In a motor's holding brake, a clamped disc stops the shaft through this hub. The hub sits on a 22.02 mm shaft seat against a 23.54 mm shoulder, which is the datum, and on a 6 x 6 x 14 key whose top stands 13.5 mm from the axis. The disc is steel, 1.9 mm thick, and lies from 12.6 to 14.5 mm behind the shoulder. It must slide freely by a few tenths each time the brake opens, with no more than about half a degree of backlash, and is pushed on blind from the rear. The hub passes through a fixed plate with a 42 mm bore, and within 41 mm diameter the armature stands 18 mm behind the shoulder. The brake can load it with 15.7 N m either way. Plan for 6,000 a year.

Teeth, keyway and lead-ins all run along one axis, so the hub is pressed from steel powder in one stroke and sintered, and only the bore is ground. The bore is 22.00 mm, a light press on the seat. Its lead-in opens to 22.8 mm at both faces, which leaves a ring 0.37 mm wide to bear on the shoulder. Opened to 23.4 mm, it would leave only 0.07 mm, and a broken edge on the shoulder would take even that away. The lead-in is 0.3 mm deep, so it slopes at 45 degrees; a steeper one would need a thin, weak edge on the punch.

Twelve teeth, 33 mm at the root and 38 mm at the tip, clear the plate's bore by 2 mm all round. At their mean radius 15.7 N m is 885 N. Spread over twelve flanks, each about 1.5 mm high and 1.9 mm wide in the disc, that is 26 MPa, low enough for a sliding fit. The key sees 1430 N on 2.5 x 8 mm, or 71 MPa.

The hub is 16 mm long. Its teeth keep their full height to 15 mm, past the disc's rear face at 14.5 mm, and it stays 2 mm off the armature. A 1 mm lead-in at both ends helps the disc find the teeth and ends in a flat, which the punch needs.

The model, in CadQuery:

```python
"""Brake hub."""

import math
import cadquery as cq

KEY = 6
KEY_SEAT = 3.5
SPLINE_TEETH = 12
SPLINE_ROOT = 16.5
SPLINE_TIP = 19
SPLINE_LEAD = 1
HUB_SEAT = 22
BRAKE_HUB_L = 16


def polar(r, angle):
    return r * math.cos(math.radians(angle)), r * math.sin(math.radians(angle))


def spun(point, angle):
    c, s = polar(1, angle)
    return point[0] * c - point[1] * s, point[0] * s + point[1] * c


def spline_corners():
    tooth = [(SPLINE_ROOT, -2.5), (SPLINE_TIP, -1.9), (SPLINE_TIP, 1.9), (SPLINE_ROOT, 2.5)]
    return [spun(p, k * 360 / SPLINE_TEETH) for k in range(SPLINE_TEETH) for p in tooth]


seat = HUB_SEAT / 2
key_top = seat + KEY - KEY_SEAT + 0.3

splines = cq.Workplane("XY").polyline(spline_corners()).close().extrude(BRAKE_HUB_L).edges("|Z").fillet(0.6)
bore = cq.Workplane("XY").circle(seat).extrude(BRAKE_HUB_L)
keyway = cq.Workplane("XY").center(0, key_top / 2).rect(KEY + 0.05, key_top).extrude(BRAKE_HUB_L)

# The bore's lead-in is kept small, so that the face still bears on the shaft's shoulder
end = [(0, 0.3), (seat + 0.1, 0.3), (seat + 0.4, 0), (SPLINE_ROOT + 0.6, 0), (SPLINE_TIP - 0.2, SPLINE_LEAD), (SPLINE_TIP + 1, SPLINE_LEAD)]
turned = (
    cq.Workplane("XZ")
    .polyline(end + [(r, BRAKE_HUB_L - z) for r, z in reversed(end)])
    .close()
    .revolve(360, (0, 0, 0), (0, 1, 0))
)

result = splines.cut(bore.union(keyway)).intersect(turned)
```
